A folk-costume doll wears a full white bonnet that appears gathered, though the sewing room can't gather cloth. It covers the back of a head 27 mm wide whose crown is 158 mm above the table and whose back lies 15 mm behind the neck's axis. Combed hair up to 2.2 mm thick covers the head, and the bonnet is glued to it. A ready-gathered lace ruffle on a 1 mm heading is sewn round the front rim, which should frame the face and pass each side of the head 141 mm up and 3 mm behind the neck's axis. She stands free and is easily tipped, so weight up here is unwelcome. 50,000 a year.

Since the fullness can't be sewn in, I press it in: white fabric, 0.5 mm thick, is steamed over a block that already has the gathers, then trimmed. One thin layer adds next to nothing at the top of the doll.

Down the middle the cloth lies close over the hair, where the glue holds it. At the sides it puffs out by up to 2.8 mm more, with shallow waves at eighteen to the full circle that fade toward the back. It then looks gathered at the rim and smooth behind.

The rim lies in one flat plane, leaning 23 degrees forward at the top, so that it frames the face. A flat rim is trimmed in a single cut and gives the ruffle a plain line to be sewn along.

CAD program (CadQuery, mm):

```python
"""Bonnet, lying on its rim: z = 0 is the rim's plane, and the top of the head is toward -y.
On the doll the origin is 141 mm above the table and 3 mm behind the neck's axis, and z leans 67 degrees back from upright."""

import math
import cadquery as cq

NECK_R = 5.5
HEAD = [(113, NECK_R, NECK_R, NECK_R), (116, NECK_R, NECK_R, NECK_R), (119, 5.8, 6, 5.8), (121, 7.2, 9, 6.8), (123, 9.4, 11.6, 8.5), (127, 12, 13, 11.8),
        (131, 13.2, 13.4, 13.6), (136, 13.6, 13.5, 14.8), (142, 13.6, 13.7, 15.2), (148, 12.6, 12.8, 14.2), (153, 10, 10.2, 11.4), (156.5, 6, 6.1, 6.8), (158, 2.2, 2.2, 2.5)]
HEAD_FULL = 2.2
CLOTH = 0.5
FELT = 1
EASE = 0.05
HAIR_BODY = 1.2
HAIR_WAVE = 0.4
BONNET_AT, BONNET_TILT, BONNET_PUFF = (0, 3, 141), 67, 2.4


def even(rows, count):
    """Rows at even heights on curves through the given ones that never overshoot."""
    steps = [b[0] - a[0] for a, b in zip(rows, rows[1:])]
    rates = [[(v - u) / h for u, v in zip(a, b)] for a, b, h in zip(rows, rows[1:], steps)]
    slopes = [rates[0], *([2 * p * q / (p + q) if p * q > 0 else 0 for p, q in zip(a, b)] for a, b in zip(rates, rates[1:])), rates[-1]]
    out = []
    for i in range(count):
        s, k = i * sum(steps) / (count - 1), 0
        while k < len(steps) - 1 and s > steps[k]:
            s, k = s - steps[k], k + 1
        t, h = s / steps[k], steps[k]
        out.append(tuple((1 + 2 * t) * (1 - t) ** 2 * a + t * (1 - t) ** 2 * h * p + t * t * (3 - 2 * t) * b + t * t * (t - 1) * h * q
                         for a, b, p, q in zip(rows[k], rows[k + 1], slopes[k], slopes[k + 1])))
    return out


def row_at(table, z):
    """The row at height z, from a table with even heights."""
    last = len(table) - 1
    place = (z - table[0][0]) / (table[-1][0] - table[0][0]) * last
    k = min(max(math.floor(place) + 1, 1), last)
    t = place - (k - 1)
    return tuple(u + t * (v - u) for u, v in zip(table[k - 1], table[k]))


def polar(r, degrees):
    return r * math.cos(math.radians(degrees)), r * math.sin(math.radians(degrees))


def rings(sections):
    """A smooth solid through closed rings of points."""
    return cq.Solid.makeLoft([
        cq.Wire.assembleEdges([cq.Edge.makeSpline(ring, periodic=True, parameters=list(range(len(ring) + 1)))])
        for ring in sections
    ])


def head_rows(side):
    return [(z, a, back if side > 0 else front, 2 + (HEAD_FULL - 2) * (121 < z < 155)) for z, a, front, back in HEAD]


HEAD_TABLES = {side: even(head_rows(side), 400) for side in (1, -1)}


def skull_reach(origin, way):
    """How far the head's surface lies from a point inside it."""
    near, far = 2, 26
    for _ in range(14):
        p = origin + way * ((near + far) / 2)
        _, a, b, n = row_at(HEAD_TABLES[1 if p.y > 0 else -1], p.z)
        inside = HEAD[2][0] < p.z < HEAD[-1][0] and abs(p.x / a) ** n + abs(p.y / b) ** n < 1
        near, far = ((near + far) / 2, far) if inside else (near, (near + far) / 2)
    return far


def cap_point(at, tilt, lift, up, around):
    """A point over the skull, in the frame of a cap whose rim is z = 0. Around counts from the top of the head."""
    level, z = polar(1, up)
    x, y = polar(level, around - 90)
    c, s = polar(1, tilt)
    on_head = cq.Vector(x, y * c + z * s, z * c - y * s)
    return cq.Vector(x, y, z) * (skull_reach(cq.Vector(at), on_head) + lift(up, around))


def cap_block(at, tilt, lift, grow, levels, points):
    grown = lambda up, around: lift(up, around) + grow
    sections = [[cap_point(at, tilt, grown, 84 * i / levels, 360 * k / points - 180) for k in range(points)] for i in range(levels + 1)]
    last = sections[-1]
    crown = sum(last, cq.Vector()) * (1 / points)
    normal = sum((a.cross(b) for a, b in zip(last, last[1:] + last[:1])), cq.Vector()).normalized()
    sections[-1] = [p - normal * (p - crown).dot(normal) for p in last]
    return rings([[p - cq.Vector(0, 0, 18 / levels + 0.5) for p in sections[0]], *sections])


def bonnet_lift(up, around):
    """It lies on the hair down the back, and stands off in gathers at the sides."""
    level = math.cos(math.radians(up))
    over_hair = (HAIR_BODY + HAIR_WAVE + 0.3) * level ** 0.8 * math.exp(-(around / 152) ** 12)
    return FELT + EASE + over_hair + level * math.sin(math.radians(around)) ** 2 * (BONNET_PUFF + 0.5 * level * math.cos(math.radians(18 * around)))


def bonnet_block(grow):
    return cap_block(BONNET_AT, BONNET_TILT, bonnet_lift, grow, 12, 90)


bonnet = (
    cq.Workplane(obj=bonnet_block(CLOTH))
    .intersect(cq.Workplane("XY").box(80, 80, 40, centered=(True, True, False)))
    .cut(cq.Workplane(obj=bonnet_block(0)))
)

result = bonnet
```
